- Carries a bumper wheel and a float arm on the neck of a pool cleaner.
- Datum: top face of the cleaner's ASA body, X up the tubes, Z toward the upper tube.
- It goes over two round sockets, 48.5 mm outside, at Z = ±30.5, and stays for good.
- Wheel: centre at X = 28, Z = 0, axis tilted 23° from X toward +Z. From the wheel's centre plane, its hub's running edge (135 to 138.2 mm diameter) sits 5.9 mm below, and its hooks (139.2 mm across the tips) close 9.3 mm below. Skirt bore 145.4 mm. It must turn freely.
- Arm: two headed 6 mm pins with flats 4.2 mm apart, axis at X = 41.5, Z = 19, between |Y| = 24.5 and 28.2. It swings 66.5° from a stop square to the tubes, and clicks in by hand. On the stop, a tab outside each pin (|Y| = 28.2 to 31.2) runs 22 mm down the tubes from the axis. The tab's edge toward -Z, which meets the stop, is 6.25 mm from the axis there and drafted 0.6° toward it.
- Float lift 4 N; sun and chlorine.
- Quantity: 20,000 a year.

The part is a sleeve round two sockets with a tilted round seat on it. It has to be cemented to ASA and live in the sun, so I mould it in ASA.

The seat is a disc 144.4 mm across and 3 mm thick, from 6 to 9 mm below the wheel's centre plane. The hub runs on its top face and the hooks close under it with 0.4 mm to spare. A lead-in on the upper edge spreads the hooks. The mould draws along the tubes and parts on this slanted seat. The pin bearings and finger slots lie across that draw, so a slide from each side forms them.

Each side plate has an ear for a pin. Its 6.3 mm bearing hole opens through a 3.8 mm throat, beside a spring finger 5 mm thick, rooted 15 mm back from the pin. The pin's 4.2 mm flats click through only with the arm on its stop. Once it swings, the full 6 mm stands behind the throat and can't leave. A step beside the ear is that stop.

The model, in CadQuery:

```python
"""Housing. Cemented over the body's sockets; it carries the deflector wheel and the float arm.

In the tube frame: the axes are the brief's, but the origin lies 131 below the body's top face, so X here is the brief's X + 131.
u stands for X and w for Z."""

from math import radians, tan
import cadquery as cq

BORE_DRAFT = tan(radians(0.6))
CEMENT = 0.1  # radial gap between the seat's holes and the body's sockets; the sleeve's drafted bore is wider
LEAN = 45
TUBE_W = 30.5
BODY_U = 131
DUCT_R = 24.25
WHEEL_U = 159
WHEEL_TILT = 22
WHEEL_IN_TUBES = cq.Location((WHEEL_U, 0, 0), (0, LEAN + WHEEL_TILT, 0))
SEAT_R, SEAT_Z0, SEAT_Z1, SEAT_CREST_Z = 72.2, -9, -6, -8.5
SKIRT_R, PLATE_U, PLATE_W, PLATE_Y = 27, 174, -22, 31.3
PIVOT_U, PIVOT_W = 172.5, 19
PIN_R = 3
PIN_FLATS = 4.2
FINGER_L, FINGER_T, FINGER_SLOT, FINGER_CATCH = 15, 5, 1, 0.4
ARM_Y = 28.2
ARM_TAB_R = 6.25


def across(u):
    """The plane square to the tubes at u, in the tube frame."""
    return cq.Workplane("YZ", origin=(u, 0, 0))


def racetrack(u0, radius0, u1, radius1):
    """A drafted body round both tubes from u0 to u1."""
    return (
        across(u0)
        .slot2D(2 * TUBE_W + 2 * radius0, 2 * radius0, 90)
        .workplane(offset=u1 - u0)
        .slot2D(2 * TUBE_W + 2 * radius1, 2 * radius1, 90)
        .loft()
    )


def keyhole():
    """The snap bearing of the float arm in side view; two slots free a finger, which springs aside for the pin"""
    throat, outer = (PIN_FLATS - FINGER_CATCH) / 2, -ARM_TAB_R - 0.15
    back = outer + FINGER_SLOT
    points = [(0, -throat), (3, -throat), (5.5, -throat - 0.8), (5.5, back), (-FINGER_L, back), (-FINGER_L, outer), (7, outer), (7, throat + 1.3), (3, throat), (0, throat)]
    return (
        cq.Sketch()
        .circle(PIN_R + 0.15)
        .polygon(points + points[:1])
        .push([(-FINGER_L / 2, back + FINGER_T + FINGER_SLOT / 2)])
        .rect(FINGER_L, FINGER_SLOT)
        .reset()
        .clean()
    )


def side_plate(u):
    """The section of a side plate at u: an ear for the pivot, a step on which the arm's tab stops, and a pocket."""
    d = (u - PIVOT_U) * BORE_DRAFT
    inside, ear, face = DUCT_R + 0.5 + d, ARM_Y - 0.25 - d, PLATE_Y - d
    back, step, front = PIVOT_W + 7.5 - d, PIVOT_W - ARM_TAB_R - 0.03 - d, PLATE_W + d
    return [(inside, back), (ear, back), (ear, step), (face, step), (face, front), (inside, front), (inside, front + 2 - 2 * d), (face - 2 + 2 * d, front + 2 - 2 * d), (face - 2 + 2 * d, step - 2 + 2 * d), (inside, step - 2 + 2 * d)]


bore, low, high = DUCT_R + CEMENT, BODY_U - 20, BODY_U + 55

# Everything above the seat's crest
above = cq.Workplane(cq.Plane(WHEEL_IN_TUBES)).workplane(offset=SEAT_CREST_Z).rect(400, 400).extrude(200)

skirt = (
    racetrack(BODY_U, SKIRT_R, high, SKIRT_R + (high - BODY_U) * BORE_DRAFT)
    .cut(racetrack(low, bore + (high - low) * BORE_DRAFT, high, bore))
    .cut(above)
)

# The round seat on which the deflector turns, with a lead-in above and a flat for the clips below
disc = (
    cq.Workplane("XZ")
    .polyline([(0, SEAT_Z0), (SEAT_R - 0.25, SEAT_Z0), (SEAT_R, SEAT_CREST_Z), (SEAT_R - 1.5, SEAT_Z1), (0, SEAT_Z1)])
    .close()
    .revolve(360, (0, 0, 0), (0, 1, 0))
)
tubes = across(low).pushPoints([(0, TUBE_W), (0, -TUBE_W)]).circle(bore).extrude(high - low)
seat = cq.Workplane(obj=disc.val().moved(WHEEL_IN_TUBES)).cut(tubes)

plates = (
    across(BODY_U)
    .polyline(side_plate(BODY_U))
    .close()
    .workplane(offset=PIVOT_U + 5 - BODY_U)
    .polyline(side_plate(PIVOT_U + 5))
    .close()
    .loft()
    .mirror("XZ", union=True)
    .intersect(above)
    .cut(across(PLATE_U).center(0, PIVOT_W - ARM_TAB_R - 30).rect(80, 60).extrude(10))
    .cut(
        cq.Workplane("XZ", origin=(PIVOT_U, 0, PIVOT_W))
        .placeSketch(keyhole())
        .extrude(PLATE_Y + 1, both=True)
    )
)

result = skirt.union(seat).union(plates)
```
